This carriage joins a syringe piston to the bar that moves it. Datum: the piston's axis and the clamp lever's pivot height, z = 0; front −y.

- Piston head: Ø10, enters from the front, top at z = −9.4. Ring grooves 0.8 mm deep with 45° flanks: 2.8 mm wide at z = −15.7, 1.8 mm at z = −12.
- Steel bar: lower end z = 0.5; 13 × 1.8 mm strip, front face y = −15.3; behind it a 9 mm rib, back face y = −12.4. M2.5 × 5 screw at z = 5.5, 2.6 mm of it in the bar.
- Clamp lever: Ø3.2 eyes at y = −3, arms' inner faces at x = ±7.2. Closed, its fingers squeeze from both sides near y = 3, z = −15. Open by 55°, its upright tails must be held.
- Brake: 5 mm ball and Ø4.5 spring at z = 5.5, pressing on the housing at y = 10.4 with 6 N.
- Upper stop: z = 14.2, at y = −8.6. It turns about the piston's axis, and its ramps can push the carriage down by up to 4 mm.
- Housing: the carriage slides in its bore, whose round back has a radius of 10 mm about the piston's axis at the upper end, 11 mm above the brake, and widens downward by 0.6° of draft. The brake's ball runs in a groove 0.3 mm deep in that back.

Up to 50 N either way. 20,000 a year.

The jaws and the lever's bearings flex and rub, so I mould this in PA6.

Two jaws, 1.5 mm thick and 10.4 mm deep, reach down beside the piston's head. Their ribs fit the two unequal grooves and run straight from front to back, so the head slides in and the mould opens the same way. The jaws' section is about 30 mm², which gives 1.7 MPa in plain tension at 50 N. Bending is worse: without friction, the grooves' 45° flanks push each jaw outward with 25 N, 6.4 mm below its root. That is 160 N·mm on 3.9 mm³, or 41 MPa if nothing held the jaw, about where moist PA6 yields. So pads and ramps outside let the closed lever's fingers squeeze the jaws, and the pads meet the fingers after about 0.1 mm of spread.

Ø3 studs carry the lever, with a lead-in so that its eyes snap over. Above them, two ridges hold the open lever's tails.

The brake lies in a Ø5.2 bore. At its front end 2.4 mm of wall remains, which the screw clamps to the bar, and the spring stands on the screw's head.

A lug with a 0.8 mm nose radius rises to the upper stop. The middle is cored from the back, and the mould parts through the studs.

CAD program (build123d, mm):

```python
"""Piston holder. Its origin lies on the piston's axis, level with the lever's pivot.
SHELF, RACK_Z, STOP_Z and PIVOT_Z count from the housing's foot, 78.5 mm lower."""

from build123d import *

DRAFT = 0.6
UP = (Align.CENTER, Align.CENTER, Align.MIN)
ABOVE = UP[1:]
PLAY = 0.15  # a side, between mouldings that run or slip together
LOWER_BORE = (0, 10, 6.5, -15, 0.5, 40, 900)  # the housing's bore at its upper end; the second value is the radius of its back
SHELF = 95
RACK_Y = -15.3
RACK_Z = 79
RACK_T = 1.8
RIB_W, RIB_T, RACK_THREAD = 9, 2.9, 2.5
STOP_Z = SHELF - 0.3
STOP_T = 2
PIVOT_Y, PIVOT_Z, STUD_D, STUD_L, LEVER_OPEN = -3, 78.5, 3, 1.5, 55
HOLDER_W, HOLDER_BOTTOM, JAW_END, JAW_Y, JAW_T = 13.2, -7.5, -18, 5.2, 1.5
BRAKE_Z, BRAKE_BALL, RACK_WALL, HOLDER_TOP, LUG_Y = 5.5, 5, 2.4, 7, -5.6
TAIL_LIFT = 0.8
CHEEK_IN = 7.2
CHEEK_END = -17.5
CATCH_Y = 6.3
LEVER_TOP = -11
ROD_D = 10
RINGS, RING_DEPTH = ((-15.7, 2.8), (-12, 1.8)), 0.8  # height from the lever's pivot, and width: they mate one way only


def sector(r0, r1, z0, z1, direction, width):
    """A piece of a ring about Z, centred on a direction."""
    section = Face(Wire.make_polygon([(r0, 0, z0), (r1, 0, z0), (r1, 0, z1), (r0, 0, z1)]))
    return Solid.revolve(section.rotate(Axis.Z, direction - width / 2), width, Axis.Z)


def ring(r, z, width):
    """Outline of a groove in the piston's head, or of the jaw's rib that enters it."""
    return [(r, z - width / 2), (r - RING_DEPTH, z - width / 2 + RING_DEPTH), (r - RING_DEPTH, z + width / 2 - RING_DEPTH), (r, z + width / 2)]


parting, x, seat = Plane.XZ.offset(-PIVOT_Y), HOLDER_W / 2, RACK_Y + RIB_T
jaw, tube, back, crest = x - JAW_T, BRAKE_BALL / 2 + 1.7, LOWER_BORE[1] - 0.2, PIVOT_Y + CATCH_Y - 0.87
with BuildPart() as holder:
    with BuildSketch(parting, mode=Mode.PRIVATE) as box:
        with Locations((0, HOLDER_BOTTOM)):
            Rectangle(HOLDER_W, HOLDER_TOP - HOLDER_BOTTOM, align=ABOVE)
    with BuildSketch(parting, mode=Mode.PRIVATE) as barrel:
        with Locations((0, BRAKE_Z)):
            Circle(tube)
    with BuildSketch(parting, mode=Mode.PRIVATE) as jaws:
        ribs = [p for z, width in RINGS for p in ring(jaw, z, width + 2 * jaw - ROD_D)]
        Polygon((x, JAW_END), (x, HOLDER_BOTTOM + 1), (jaw, HOLDER_BOTTOM + 1), *ribs[::-1], (jaw, JAW_END))
        mirror(about=Plane.YZ)
    for outline, front, rear in ((box, RACK_Y + RACK_T + 0.2, 7.2), (barrel, seat, back), (jaws, -JAW_Y, JAW_Y)):
        extrude(outline.sketch, PIVOT_Y - front, dir=(0, -1, 0), taper=DRAFT)
        extrude(outline.sketch, rear - PIVOT_Y, dir=(0, 1, 0), taper=DRAFT)
    add(sector(back, back + 2, 0, 2 * BRAKE_Z, 90, 70), mode=Mode.SUBTRACT)
    # The round-nosed lug that meets the fill stop
    with BuildSketch(Plane.XZ.offset(-LUG_Y)):
        nose = STOP_Z - STOP_T - PIVOT_Z - 0.8
        Polygon((-2.2, BRAKE_Z + 3), (2.2, BRAKE_Z + 3), (0.7, nose + 0.3), (-0.7, nose + 0.3))
        with Locations((0, nose)):
            Circle(0.8)
    extrude(amount=5, taper=DRAFT)
    # Ridges behind which the lever's tails click when it is open
    with BuildSketch(Plane.XY.offset(HOLDER_TOP)):
        peak = CHEEK_IN + PLAY + TAIL_LIFT
        Polygon((peak - 1.7, PIVOT_Y - 1.85), (peak, PIVOT_Y - 0.15), (peak, PIVOT_Y + 0.15), (peak - 1.7, PIVOT_Y + 1.35))
        mirror(about=Plane.YZ)
    extrude(amount=-2)
    # Pads that the lever's catches ride over, the ramps behind them on which the catches bear, and the lever's studs
    with BuildSketch(Plane.XY.offset(CHEEK_END)):
        Polygon((x - 0.3, -JAW_Y), (x + 0.5, PIVOT_Y), (x + 0.45, crest), (x - 0.3, crest + 1.3))
        mirror(about=Plane.YZ)
    extrude(amount=LEVER_TOP - CHEEK_END)
    with BuildSketch(Plane.XY.offset(JAW_END)):
        Polygon((x + 0.45, crest), (x - 0.3, crest + 1.3), (x - 0.35, JAW_Y), (x + 0.45, JAW_Y))
        mirror(about=Plane.YZ)
    extrude(amount=LEVER_TOP - JAW_END, mode=Mode.SUBTRACT)
    with Locations((0, PIVOT_Y, 0)):
        Cylinder(STUD_D / 2 + 1, 2 * CHEEK_IN, rotation=(0, 90, 0))
        Cylinder(STUD_D / 2, 2 * (CHEEK_IN + STUD_L), rotation=(0, 90, 0))
    with BuildSketch(Plane.XY):  # lead-in for the eyes
        end = CHEEK_IN + STUD_L
        Polygon((end - 0.7, PIVOT_Y - STUD_D / 2), (end, PIVOT_Y - 0.3), (end, PIVOT_Y - STUD_D / 2))
        mirror(about=Plane.YZ)
    extrude(amount=STUD_D / 2, both=True, mode=Mode.SUBTRACT)
    # The nose that the open lever meets
    with Locations((0, seat, RACK_Z - PIVOT_Z)):
        Box(RIB_W + 2, 2.1, 6, align=(Align.CENTER, Align.MAX, Align.MAX))
    with Locations(Pos(0, PIVOT_Y, 0) * Rot(-LEVER_OPEN, 0, 0) * Pos(0, 2, LEVER_TOP)):
        Box(20, 15, 5, align=(Align.CENTER, Align.MAX, Align.MAX), mode=Mode.SUBTRACT)
    # Seat of the rack, coring, bore of the brake, screw hole
    with BuildSketch(Plane.XY.offset(RACK_Z - PIVOT_Z)):
        with Locations((0, RACK_Y)):
            Rectangle(RIB_W + 2 * PLAY, RIB_T, align=ABOVE)
    extrude(amount=12, mode=Mode.SUBTRACT)
    with BuildSketch(Plane.XZ.offset(-back)):
        with Locations((0, HOLDER_BOTTOM + 1.8)):
            Rectangle(2 * jaw, 9.5, align=ABOVE)
        with Locations((0, BRAKE_Z)):
            Circle(tube - 0.2, mode=Mode.SUBTRACT)
            Circle(BRAKE_BALL / 2 + 0.1)
    extrude(amount=back - seat - RACK_WALL, taper=DRAFT, mode=Mode.SUBTRACT)
    with Locations((0, seat, BRAKE_Z)):
        Cylinder(RACK_THREAD / 2 + 0.1, 3 * RACK_WALL, rotation=(90, 0, 0), mode=Mode.SUBTRACT)

result = holder.part
```
